- Drives two blade belts and an alternator belt from a petrol engine's downward shaft.
- Datum: the shoulder on the shaft. All heights are measured down from it.
- Shaft: 25.4 mm, with a 6.35 mm square key 50 mm long. It ends at 70.5 mm and is tapped for a clamp cap.
- Belts: A section, 13 × 8 mm, in planes at 9, 25 and 41 mm.
- Driven pulleys: blades 119 mm effective, to turn at 3200 rpm; alternator 60 mm effective, to exceed 6000 rpm.
- A cover plate lies at 61 to 64 mm, with a 56 mm hole on the axis. The clamp bolt must be reachable below it.
- 3600 rpm, 32 N m peak.
- Grass dust and damp.
- Quantity: 300 a year.

The blade speed sets the size: 119 × 3200/3600 = 106 mm effective, so 112 mm outside, as the belts' pitch line lies 3 mm deep. The alternator then turns at 6360 rpm. Three grooves lie at the given planes. They are 13 mm wide at the rim and their sides stand at 34°, which the bent belt needs at 106 mm effective. Sides at 38° suit an A belt only above 118 mm; here the belt would bear on its lower edges, grip less and wear faster.

Below the rim a 45 mm hub runs down through the cover's hole, with 5.5 mm to spare all round. The pulley is 72 mm long. It stands 1.5 mm past the shaft's end, so the cap clamps the pulley and not the shaft.

It is turned from a C45 billet, which needs no casting pattern for 300 a year. Grooves and bore are cut in one chucking so that they run true, and the keyway is broached. The key carries 32 N m/12.7 mm = 2.5 kN, about 16 MPa on its side.

CAD program (FreeCAD, mm):

```python
"""Engine pulley. z rises from the hub's lower end; the shaft's shoulder, the brief's datum, is at z = 72.

GROOVE_Z, PULLEY_Z, ENGINE_PULLEY_Z and PULLEY_TOP are heights above the ground, with the shoulder at PULLEY_TOP.
"""

import math
import FreeCAD as App
import Part
from FreeCAD import Vector

def tan(a): return math.tan(math.radians(a))


CRANK_D = 25.4
CRANK_KEY = 6.35
BELT_W = 13
V_ANGLE = 17  # half of the 34° that an A belt needs up to 118 mm effective
V_DEPTH = 12
GROOVE_Z, RIM_W = (205, 221, 237), 18
PULLEY_Z = GROOVE_Z[0] - RIM_W / 2
ENGINE_PULLEY_D = 112
PULLEY_HUB = 45
ENGINE_PULLEY_Z, PULLEY_TOP = 174, GROOVE_Z[2] + RIM_W / 2


def turned(outside, inside):
    """Round piece from its outer and inner profiles, (diameter, z) with z rising."""
    points = [Vector(d / 2, 0, z) for d, z in inside + outside[::-1]]
    half = Part.Face(Part.makePolygon(points + points[:1]))
    return half.revolve(Vector(0, 0, 0), Vector(0, 0, 1), 360)


def chamfered(d, z0, z1, c=0.5):
    """Profile of a plain diameter with both ends chamfered; c < 0 for a bore."""
    return [(d - 2 * c, z0), (d, z0 + abs(c)), (d, z1 - abs(c)), (d - 2 * c, z1)]


def keyway(z0, z1, w, to):
    return Part.makeBox(to, w, z1 - z0, Vector(0, -w / 2, z0))


def v_groove(d, z):
    """Profile of a groove for an A-section belt."""
    floor = BELT_W / 2 - V_DEPTH * tan(V_ANGLE)
    return [(d, z - BELT_W / 2), (d - 2 * V_DEPTH, z - floor), (d - 2 * V_DEPTH, z + floor), (d, z + BELT_W / 2)]


def pulley_rim(d, z0, z1, grooves):
    return [(d - 1, z0), (d, z0 + 0.5), *[corner for z in grooves for corner in v_groove(d, z)], (d, z1 - 0.5), (d - 1, z1)]


ENGINE_PULLEY_L = PULLEY_TOP - ENGINE_PULLEY_Z
ENGINE_PULLEY_GROOVES = [z - ENGINE_PULLEY_Z for z in GROOVE_Z]
ENGINE_PULLEY_OUT = [(PULLEY_HUB - 1, 0), (PULLEY_HUB, 0.5), (PULLEY_HUB, PULLEY_Z - ENGINE_PULLEY_Z),
                     *pulley_rim(ENGINE_PULLEY_D, PULLEY_Z - ENGINE_PULLEY_Z, ENGINE_PULLEY_L, ENGINE_PULLEY_GROOVES)]
ENGINE_PULLEY_IN, CRANK_KEYWAY = chamfered(CRANK_D, 0, ENGINE_PULLEY_L, -0.5), CRANK_D / 2 + CRANK_KEY / 2 + 0.2

p = turned(ENGINE_PULLEY_OUT, ENGINE_PULLEY_IN)
p = p.cut(keyway(0, ENGINE_PULLEY_L, CRANK_KEY, CRANK_KEYWAY))

result = p.removeSplitter()
Part.show(result)
```
